- A standing pulley inside a robot's lower link. The link swings round it, and its belt steers the elbow.
- Datum: pulley axis, z 0 at its lower end; mm.
- Belt: round teeth, 5 mm pitch, 20 wide, centred on z 18; 50 teeth needed. It is slid on from above. Pull up to 854 N.
- Shaft: 1 in 10 taper, 13.2 at z 5 and 12 at z 17, then M12 x 1 up to z 25. A locknut 22 across draws the pulley down with 8 kN.
- Bearing between pulley and link: 17 bore, 5 wide, at z 0 to 5.
- Eight M3 screws, heads 5.5, at radius 17 under the pulley must be reached with it in place.
- Room: radius 42.5; link floor at z 5.5; a tube crosses at z 29.
- 200 a year.

The belt's 854 N at 39.8 mm makes 34 N m, which the taper must hold by friction. At a coefficient of 0.15, 8 kN gives about 38 N m. The contact pressure is then some 84 MPa, which 6061 stands.

The blank is turned in 6061, with the 17 mm journal and the tapered bore. The 50 grooves are then milled to follow the belt's teeth without a gap, since play here would swing the hand. It is tumbled and anodised.

Only the lower side has a flange, 82 mm across, so the belt can slide down. The toothed face is 20.6 mm wide. A recess 62 mm wide sinks the locknut and leaves room for its spanner below the tube. Under it a web 12 mm thick joins rim and hub. Eight 6 mm holes through the web pass the screws and their key.

CAD program (CadQuery, mm):

```python
"""Shoulder pulley. Phased with the arm in its jig, then drawn up the shaft's taper with 8 kN, which holds 38 N m without play. Its journal carries the shoulder bearing."""

import math
import cadquery as cq

REACH_UNIT = dict(flange=74, circle=64, screws=8, body=54, depth=26, out_z=19, length=52.5, bore=14, shaft=18, out=45, out_circle=34, hub=27, hub_circle=20.5)
KEY_WAY_D = 6
LOWER_BELT = 22
NECK_D = 12
NECK_PRESS = 0.04
SHOULDER_BEARING = 4
SHOULDER_PULLEY_H = 18.5
SHOULDER_FLANGE = (82, 1.2)
SHOULDER_RECESS = 62
TAPER, TAPER_L = 0.1, 12  # the shoulder pulley's seat, 1 in 10
HTD_5M, FLANK = dict(pitch=5, width=15, back=1.15, land=0.57, tooth_r=1.49, tooth_h=2.08, mouth_r=0.45), 8
LOWER_BELT_TEETH = (112, 50, 25, dict(HTD_5M, width=20))
BELT_FLOAT, TOOTH_PLAY = 0.3, 0.01  # the arm's pulleys have gapless grooves
LOWER_FACE = LOWER_BELT_TEETH[3]["width"] + 2 * BELT_FLOAT
BEARING = {"628": (8, 24, 8), "6000": (10, 26, 8), "7001": (12, 28, 8), "6803": (17, 26, 5), "71802": (15, 24, 5)}
LEAD_IN = 0.4
RING_PRESS = 0.01


def polar(r, angle):
    return r * math.cos(math.radians(angle)), r * math.sin(math.radians(angle))


def ring(r, count, start=0):
    return [polar(r, start + 360 * k / count) for k in range(count)]


def profile(outside, inside):
    """Half section (r, z) of a turned piece, from its steps (diameter, up to z) outside and inside; both lists begin with the lower end's z.
    A step with two diameters is a cone. Outer corners get a lead-in where there is room."""
    def stairs(steps):
        z, points = steps[0], []
        for *d, top in steps[1:]:
            points, z = points + [p for p in ((d[0] / 2, z), (d[-1] / 2, top)) if p not in points], top
        return points
    corners, section = stairs(outside) + stairs(inside)[::-1], []
    for a, b, c in zip(corners[-1:] + corners, corners, corners[1:] + corners[:1]):
        (ur, uz), (vr, vz), back, on = (b[0] - a[0], b[1] - a[1]), (c[0] - b[0], c[1] - b[1]), math.dist(a, b), math.dist(b, c)
        cut = min(LEAD_IN, 0.2 * back, 0.2 * on) if b[0] and ur * vz - uz * vr > 0.99 * back * on else 0
        section += [(b[0] - cut * ur / back, b[1] - cut * uz / back), (b[0] + cut * vr / on, b[1] + cut * vz / on)] if cut else [b]
    return section


def revolved(outside, inside):
    return cq.Workplane("XZ").polyline(profile(outside, inside)).close().revolve(360, (0, 0, 0), (0, 1, 0))


def pitch_r(teeth, form):
    return teeth * form["pitch"] / (2 * math.pi)


def tip_d(teeth, form):
    return round(2 * (pitch_r(teeth, form) - form["land"]), 2)


def gapless_teeth(teeth, form, z0, z1):
    """Grooves that follow the belt's teeth: a round bottom, two flanks, and a round mouth."""
    r, mouth_r, tip = form["tooth_r"] + TOOTH_PLAY, form["mouth_r"], tip_d(teeth, form) / 2
    x = tip - form["tooth_h"] + form["tooth_r"]
    angle = FLANK + math.degrees(math.asin((r + mouth_r - polar(x, FLANK)[1]) / (tip - mouth_r)))
    mouth, out = cq.Vector(*polar(tip - mouth_r, angle)), cq.Vector(*polar(1, 90 + FLANK))
    foot, top = cq.Vector(x, 0) + out * r, mouth - out * mouth_r
    bend = mouth + cq.Vector(*polar(mouth_r, (angle + FLANK - 90) / 2))
    land = cq.Vector(*polar(tip, angle))
    groove = (
        cq.Workplane("XY", origin=(0, 0, z0))
        .moveTo(tip + 1, -land.y)
        .lineTo(tip + 1, land.y)
        .lineTo(land.x, land.y)
        .threePointArc((bend.x, bend.y), (top.x, top.y))
        .lineTo(foot.x, foot.y)
        .threePointArc((x - r, 0), (foot.x, -foot.y))
        .lineTo(top.x, -top.y)
        .threePointArc((bend.x, -bend.y), (land.x, -land.y))
        .close()
        .extrude(z1 - z0)
        .val()
    )
    return cq.Compound.makeCompound([groove.rotate((0, 0, 0), (0, 0, 1), 360 * k / teeth) for k in range(teeth)])


SHOULDER_W = BEARING["6803"][2]
STEM_D = REACH_UNIT["bore"] - 0.6
LINK_UNIT_HOLES = ring(REACH_UNIT["out_circle"] / 2, REACH_UNIT["screws"])
SHOULDER_RIM = LOWER_BELT + LOWER_FACE / 2 - SHOULDER_BEARING
SHOULDER_TIP_D, CONE_D = tip_d(LOWER_BELT_TEETH[1], HTD_5M), NECK_D - NECK_PRESS
SHOULDER_PULLEY_STEPS = ([0, (BEARING["6803"][0] + RING_PRESS, SHOULDER_W), (19.6, SHOULDER_RIM - LOWER_FACE - SHOULDER_FLANGE[1]), (SHOULDER_FLANGE[0], SHOULDER_RIM - LOWER_FACE), (SHOULDER_TIP_D, SHOULDER_RIM)],
                         [0, (STEM_D + 0.6, SHOULDER_W), (CONE_D + TAPER * TAPER_L, CONE_D, SHOULDER_W + TAPER_L), (NECK_D + 0.6, SHOULDER_PULLEY_H), (SHOULDER_RECESS, SHOULDER_RIM)])

pulley = revolved(*SHOULDER_PULLEY_STEPS)
pulley = pulley.cut(gapless_teeth(LOWER_BELT_TEETH[1], HTD_5M, SHOULDER_RIM - LOWER_FACE, SHOULDER_RIM))
# the link's screws pass here, with the arm folded
pulley = pulley.cut(
    cq.Workplane("XY").pushPoints(LINK_UNIT_HOLES).circle(KEY_WAY_D / 2).extrude(SHOULDER_PULLEY_H)
)

result = pulley
```
